Needed: 40 posts a year, four to a robot, to hold its deck frame above a rail along each flank. The deck carries an arm and a tank. Datum: the post's axis, z = 0 on the rail, x along the flank.

- Rail: an M6 screw on the axis reaches 10 mm up. The head of another, 10 mm across and 6 mm high, stands on the rail 21 mm from the axis along x, toward the robot's middle.
- Deck frame: underside at z = 201, with two M4 screws at x = ±10.5 reaching 8 mm down.
- Side panel: inner face 10 mm outward of the axis, with two M3 screws at x = ±5, z = 195, reaching 6 mm in.
- The same post must fit front and rear, left and right.
- Load: 500 N up or down, with 50 N sideways at the top when the robot brakes.

The screws crowd together at the top. The M4 holes run down past the M3 ones, so they have to lie side by side: M4 at ±10.5 and M3 at ±5 leaves 2 mm between them. A bar 30 mm wide then keeps 2.5 mm outside each M4 thread, and clears the screw head on the rail by 1 mm. The other side is 20 mm, so that the face meets the panel.

That is a stock aluminium flat bar, sawn to 201 mm and drilled in a jig. The hole pattern is symmetrical in x, so front and rear posts are the same, and a half turn makes a right one into a left one. The M3 holes can therefore stay blind.

Strength is no issue. The sideways 50 N acts along the flank and bends the foot with 10 N m, or 3.35 MPa across the 30 mm side.

The part in build123d (millimetres):

```python
"""Upper post."""

from typing import NamedTuple
from build123d import *

DECK_Z = 470
DECK_T = 4
SLOT_Z = (182, 218)
SHELF_T = 5
SHELF_TOP = SLOT_Z[1] + SHELF_T
FRAME_T = 12
FRAME_Z = DECK_Z - DECK_T - FRAME_T
BAR = (30, 20)  # rails and posts
RAIL_TOP = SHELF_TOP + BAR[0]
UPPER_POST_SCREW_Z = 448
UPPER_POST_PITCH = 10
PITCH = {2: 0.4, 2.5: 0.45, 3: 0.5, 4: 0.7, 5: 0.8, 6: 1, 8: 1.25, 10: 1.5}
UP, DOWN = (0, 0, 1), (0, 0, -1)
ON_FLOOR = (Align.CENTER, Align.CENTER, Align.MIN)
BOTH = (-1, 1)


class Bore(NamedTuple):
    """A drilled hole: its mouth, direction, diameter and depth, and its thread's length, countersink, reamed size or fine pitch."""
    at: tuple
    along: tuple
    d: float
    depth: float
    thread: float = 0
    sink: float = 0
    reamed: bool = False
    blind: bool = False
    fine: float = 0

    @property
    def pitch(self):
        return self.fine or PITCH[self.d]


def tapped(at, along, m, length, through=False):
    return Bore(tuple(at), tuple(along), m, length if through else length + 3 * PITCH[m], thread=length)


def drill(holes):
    """Cuts the holes from the part that is being built."""
    tools = []
    for hole in holes:
        mouth, r = Plane(hole.at, z_dir=hole.along), hole.d / 2
        if 0 < hole.thread < hole.depth:
            core = r - hole.pitch / 2
            outline = [(r, -0.5), (r, hole.thread), (core, hole.thread), (core, hole.depth), (0, hole.depth + 0.6 * core)]
        elif hole.sink:
            outline = [(hole.sink / 2, -0.5), (hole.sink / 2, 0), (r, hole.sink / 2 - r), (r, hole.depth), (0, hole.depth)]
        else:
            outline = [(r, -0.5), (r, hole.depth), (0, hole.depth + 0.6 * r * hole.blind)]
        section = Face(Wire.make_polygon([(x, 0, z) for x, z in [(0, -0.5), *outline]]))
        tools.append(mouth.location * Solid.revolve(section, 360, Axis.Z))
    add(tools, mode=Mode.SUBTRACT)


def bar(width, depth, length, holes):
    with BuildPart() as piece:
        Box(width, depth, length, align=ON_FLOOR)
        drill(holes)
    return piece.part


UPPER_POST_L = FRAME_Z - RAIL_TOP
UPPER_POST_HOLES = [tapped((0, 0, 0), UP, 6, 12), *[tapped((s * 10.5, 0, UPPER_POST_L), DOWN, 4, 10) for s in BOTH],
                    *[tapped((s * UPPER_POST_PITCH / 2, -BAR[1] / 2, UPPER_POST_SCREW_Z - RAIL_TOP), (0, 1, 0), 3, 7) for s in BOTH]]

result = bar(*BAR, UPPER_POST_L, UPPER_POST_HOLES)
```
